Design the compound gear ahead of the last stage in a robot vacuum's wheel drive. It turns freely on a fixed 2 mm steel pin.

Heights are from the motor's face. It is driven at z 3.0 to 6.5 by a nylon pinion: module 0.6, 12 teeth, shift +0.3, 15.6 mm away. It drives a nylon wheel at z 7.2 to 12.0: module 0.8, 36 teeth, shift −0.3, 19.2 mm away. All teeth are 20°. Pads at z 2.55 and 12.45 limit it endways.

Two neighbours stand close. On the driving shaft a wheel of 18.84 mm diameter turns at z 7.2 to 11. On the driven shaft a fixed boss of 10.8 mm diameter reaches up to z 7.

The driven wheel takes up to 0.4 N m at its peak, and this gear turns at about 250 rpm, greased. Quantity: 100,000 a year.

The centre distances fix the teeth: 2 × 15.6 / 0.6 − 12 = 40 on the wheel and 2 × 19.2 / 0.8 − 36 = 12 on the pinion. The pinion's tips turn at a radius of 5.84 mm and pass the neighbouring wheel by 0.34 mm.

At the peak the pinion carries 400 / 14.4 = 28 N. Over 4.8 mm of face and with a form factor of 0.25 that is 28 / (4.8 × 0.8 × 0.25) = 29 MPa. Acetal takes this for short peaks, and both mates are nylon, so unlike plastics run together.

It is injection moulded in one piece, which keeps wheel and pinion in line. The wheel's free face is sunk by 1.7 mm to a 1.8 mm web, with a 1.6 mm rim under the teeth. Such even thickness helps it to shrink round. The bore is 2.15 mm for free running, and a 4 mm hub from z 2.7 to 12.3 leaves 0.15 mm of play at each end.

CAD program (build123d, mm):

```python
"""Third gear."""

import math
from build123d import *

DRAFT = 1
WHEEL_TRAIN = [(0.5, 12, 28), (0.6, 12, 30), (0.6, 12, 40), (0.8, 12, 36)]
SHIFT, BACKLASH = 0.3, 0.14  # in modules
GEAR_WEB = 1.8
GEAR_BORE = 2.15
ARM_LAYERS = (3, 6.5), (7.2, 12)
CUT = Mode.SUBTRACT


def tan(degrees):
    return math.tan(math.radians(degrees))


def polar(r, degrees):
    return r * math.cos(math.radians(degrees)), r * math.sin(math.radians(degrees))


def rise(sketch, z0, z1, angle=DRAFT, mode=Mode.ADD, both=False, blends=(0, 0)):
    """Extrudes a sketch from z0 to z1, narrowing by the draft angle; both: on the left side too; blends: radii of its edges at z0 and at z1."""
    with BuildPart() as feature:
        extrude(sketch.moved(Location((0, 0, z0))), z1 - z0, dir=(0, 0, 1))
        if angle:
            draft([f for f in feature.faces() if abs(f.normal_at().Z) < 0.5], Plane((0, 0, z0), z_dir=(0, 0, z1 - z0)), angle)
        for z, r in zip((z0, z1), blends):
            if r:
                fillet(feature.edges().filter_by_position(Axis.Z, z - 0.01, z + 0.01), r)
        if both:
            mirror(about=Plane.YZ)
    add(feature.part, mode=mode)


def turned(profile, mode=Mode.ADD, at=((0, 0),)):
    """Revolves a profile of (radius, z), or (radius, z, blend), at each place."""
    with BuildPart() as feature:
        with BuildSketch(Plane.XZ) as section:
            Polygon(*[p[:2] for p in profile], align=None)
            for r, z, blend in [p for p in profile if any(p[2:])]:
                fillet(section.vertices().sort_by_distance((r, z, 0))[0], blend)
        revolve()
    with Locations(*at):
        add(feature.part, mode=mode)


def post(at, d, z0, z1, angle=DRAFT, mode=Mode.ADD, blend=0):
    """Round bosses that have diameter d at their tip z1."""
    turned([(0, z0), (d / 2 + abs(z1 - z0) * tan(angle), z0), (d / 2, z1, blend), (0, z1)], mode, at)


def bore(at, d, z0, z1, lead=0.0):
    """Holes from the mouth z0 to z1, with a lead-in."""
    mouth = [(d / 2 + lead, z0), (d / 2, z0 + math.copysign(lead, z1 - z0))] if lead else [(d / 2, z0)]
    turned([(0, z0), *mouth, (d / 2, z1), (0, z1)], CUT, at)


HERE = [(0, 0)]


def teeth(module, count, shift, phase=0.0):
    """Involute teeth, 20 degrees; the first is centred on x, turned by phase of a pitch."""
    pitch_r = module * count / 2
    base, tip, root = pitch_r * math.cos(math.radians(20)), pitch_r + module * (1 + shift), pitch_r - module * (1.25 - shift)

    def half(r):
        pressure = math.acos(base / max(r, base))
        return math.degrees((math.pi / 2 + 2 * shift * tan(20) - BACKLASH / 2) / count + tan(20) - math.radians(20) - math.tan(pressure) + pressure)

    start = max(base, root)
    radii, edges = (start, (start + tip) / 2, tip), []
    for k in range(count):
        a, b = (k + phase) * 360 / count, (k + 1 + phase) * 360 / count
        up, down = [polar(r, a - half(r)) for r in radii], [polar(r, a + half(r)) for r in radii[::-1]]
        floor = [polar(root, a + half(root)), polar(root, b - half(root))]
        gap = [down[-1], *floor, polar(start, b - half(start))] if root < base else floor
        edges += [Edge.make_three_point_arc(*up), Edge.make_line(up[-1], down[0]), Edge.make_three_point_arc(*down),
                  *(Edge.make_line(p, q) for p, q in zip(gap, gap[1:]))]
    with BuildSketch() as outline:
        add(Face(Wire(edges)))
    return outline.sketch


def pinion_teeth(stage, z0, z1):
    rise(teeth(stage[0], stage[1], SHIFT), z0, z1, 0)


def wheel_teeth(stage, z0, z1, hub_r=None):
    """A wheel with a gap toward its pinion at -x; a web is left between its rim and hub_r."""
    rise(teeth(stage[0], stage[2], -SHIFT, 0.5), z0, z1, 0)
    if hub_r:
        rim, web = stage[0] * (stage[2] / 2 - 1.55) - 1.6, z1 - math.copysign(GEAR_WEB, z1 - z0)
        turned([(hub_r, z0), (rim, z0), (rim - 0.1, web), (hub_r + 0.1, web)], CUT)


def cluster(first, second, wheel, pinion, ends, hub_r=None):
    """Wheel of one stage and pinion of the next, with hubs that keep them in their layers."""
    up = pinion[1] > wheel[1]
    wheel_teeth(first, *(wheel if up else wheel[::-1]), hub_r)
    pinion_teeth(second, *((wheel[1], pinion[1]) if up else (pinion[0], wheel[0])))
    post(HERE, 4, *ends, 0)
    bore(HERE, GEAR_BORE, *ends)


ARM_ENDS = (ARM_LAYERS[0][0] - 0.3, ARM_LAYERS[1][1] + 0.3)

with BuildPart() as gear:
    cluster(*WHEEL_TRAIN[2:4], *ARM_LAYERS, ARM_ENDS, 3)

result = gear.part
```
